Design the cover of a 24 V cable plug for an air valve, 200,000 a year. Heights are from the gasket under it, other positions from the central screw's axis.

- Gasket bead: square, 13.3 mm inside, 14.9 mm outside.
- Contact carrier, pushed in from below: 13.1 mm square, 17 mm high, with a central sleeve to 25.8 mm. Two fingers on the cable side, 1.5 mm wide and 3.4 mm either side of centre, have barbs 0.55 mm proud at 23.1 mm.
- Screw: M3 × 35, 0.2 N·m, over 1.5 mm of washers, 7 mm across, and a 2.8 × 1 mm O-ring. Its insert lies 1.3 to 5.3 mm below the datum.
- Cable: to 6.5 mm, entering sideways at 21.1 mm through an 11 × 5.5 mm grommet, a 0.5 mm washer and a Pg7 nut. The nut's shank is 8.5 mm long; its last 1.5 mm squeezes the grommet.

A lamp 18 mm up must show. Fitters pull the plug off by hand. Valves stand 20 mm apart, indoors.

The cover has to seal, hold the carrier and let the lamp show. Natural, unfilled PA6 passes light through the walls, so no window is needed, and it is tough enough for a moulded thread.

The room is 13.3 mm square, 0.1 mm clear of the carrier's base on each side. The 15.8 mm outside puts the rim over the gasket bead.

The screw pulls with about 0.2 / (0.2 × 0.003) = 330 N. A boss under the 2.2 mm roof rests on the sleeve, so the roof bends little. It also backs the O-ring's recess, which would otherwise have a floor of 0.1 mm. The washer seat at 28.7 mm leaves 3.5 mm of screw in the insert.

The barbs catch in a slot that opens into the grommet's seat. A fixed pin in the gland's core forms it, and the grommet covers it. The Pg7 thread is 9.5 mm deep, 1 mm more than the shank.

Grip steps on each side leave about 0.8 mm of wall.

CAD program (OpenSCAD, mm):

```openscad
// Plug cover.

$fn = 96;
eps = 0.01;

PG7 = [12.5, 1.27, 11.4];
DRAFT = 0.5;
PLUG_W = 15.8;
PLUG_H = 29.5;
PLUG_SEAT = 28.7;
PLUG_CHAMFER = 1.2;
GLAND_Z = 21.1;
GLAND_D = 15.4;
GLAND_END = 22.5;
GLAND_FLOOR = 9.5;
GROMMET_D = 11;
CABLE_D = 6.5;
GLAND_THREAD = 9.5;
CARRIER_W = 13.1;
SLEEVE_H = 25.8;
PLUG_SEAL = [4.6, 1.3];
FINGER_Y = 3.4;
FINGER_W = 1.5;
BARB_Z = 23.1;

END_CHAMFER = 0.6;
thread_end = GLAND_END - GLAND_THREAD;

// An outline of [x, radius] revolved about z, with x up.
module turned(profile) {
    rotate_extrude()
        polygon([for (p = profile) [p[1], p[0]]]);
}

// A hull over the child, set at the four corners of a rectangle.
module corners(width, height, radius) {
    hull()
        for (x = [-1, 1], y = [-1, 1])
            translate([x * (width / 2 - radius), y * (height / 2 - radius), 0])
                children();
}

// A drafted prism with round corners, narrowing upwards.
module pocket(width, height, depth, radius = 0.6, angle = DRAFT) {
    corners(width, height, radius)
        cylinder(r1 = radius, r2 = radius - depth * tan(angle), h = depth);
}

module cover_room() {
    difference() {
        translate([0, 0, -eps])
            pocket(CARRIER_W + 0.2, CARRIER_W + 0.2, PLUG_H - 2.2 + eps);
        // a boss that bears on the carrier's sleeve
        translate([0, 0, SLEEVE_H])
            cylinder(r1 = 4 - (PLUG_H - SLEEVE_H) * tan(10), r2 = 4, h = PLUG_H - SLEEVE_H);
    }
}

// The drafted block, with both ends chamfered.
module block() {
    radius = 1.5;
    t = tan(DRAFT);
    difference() {
        translate([PLUG_W / 2, 0, PLUG_H / 2 - 1])
            rotate([0, -90, 0])
                corners(PLUG_H + 2, PLUG_W, radius)
                    turned([
                        [0, 0],
                        [0, radius - PLUG_CHAMFER],
                        [PLUG_CHAMFER, radius - PLUG_CHAMFER * t],
                        [PLUG_W - END_CHAMFER, radius - (PLUG_W - END_CHAMFER) * t],
                        [PLUG_W, radius - PLUG_W * t - END_CHAMFER],
                        [PLUG_W, 0]
                    ]);
        translate([-PLUG_W, -PLUG_W, -PLUG_W])
            cube([2 * PLUG_W, 2 * PLUG_W, PLUG_W]);
    }
}

module grip_steps() {
    translate([-PLUG_W / 2 - eps, 0, 0])
        rotate([90, 0, 90])
            linear_extrude(PLUG_W + 2 * eps)
                for (side = [0, 1])
                    mirror([side, 0])
                        for (step = [[12, 16.5], [16.5, 20.5], [20.5, 24.5], [24.5, 28]])
                            polygon([
                                [PLUG_W / 2 - 0.2, step[0]],
                                [PLUG_W, step[0]],
                                [PLUG_W, step[1]],
                                [PLUG_W / 2 - 0.6, step[1]]
                            ]);
}

module barrel() {
    turned([
        [6.6, 0],
        [6.6, GLAND_D / 2],
        [GLAND_END - 0.5, GLAND_D / 2 - 0.2],
        [GLAND_END, GLAND_D / 2 - 0.6],
        [GLAND_END, 0]
    ]);
}

module bore() {
    turned([
        [5, 0],
        [5, CABLE_D / 2 + 0.3],
        [GLAND_FLOOR, CABLE_D / 2 + 0.4],
        [GLAND_FLOOR, GROMMET_D / 2],
        [thread_end, GROMMET_D / 2 + 0.1],
        [thread_end, PG7[0] / 2],
        [GLAND_END + eps, PG7[0] / 2],
        [GLAND_END + eps, 0]
    ]);
}

difference() {
    union() {
        difference() {
            block();
            grip_steps();
        }
        translate([0, 0, GLAND_Z])
            rotate([0, -90, 0])
                barrel();
    }

    translate([0, 0, GLAND_Z])
        rotate([0, -90, 0])
            bore();

    cover_room();

    // for the carrier's fingers
    translate([-GLAND_FLOOR - eps, 0, BARB_Z + 0.3])
        rotate([0, 90, 0])
            pocket(1.5, 2 * FINGER_Y + FINGER_W + 0.5, 4 + eps, 0.15);

    // seal, screw hole and the seat of the screw's head
    translate([0, 0, PLUG_SEAT - PLUG_SEAL[1]])
        cylinder(d = PLUG_SEAL[0], h = PLUG_SEAL[1] + eps);
    translate([0, 0, SLEEVE_H - 1])
        cylinder(r = 1.7, h = PLUG_H - SLEEVE_H + 1);
    translate([0, 0, PLUG_SEAT])
        cylinder(r = 3.7, h = PLUG_H - PLUG_SEAT + eps);
}
```
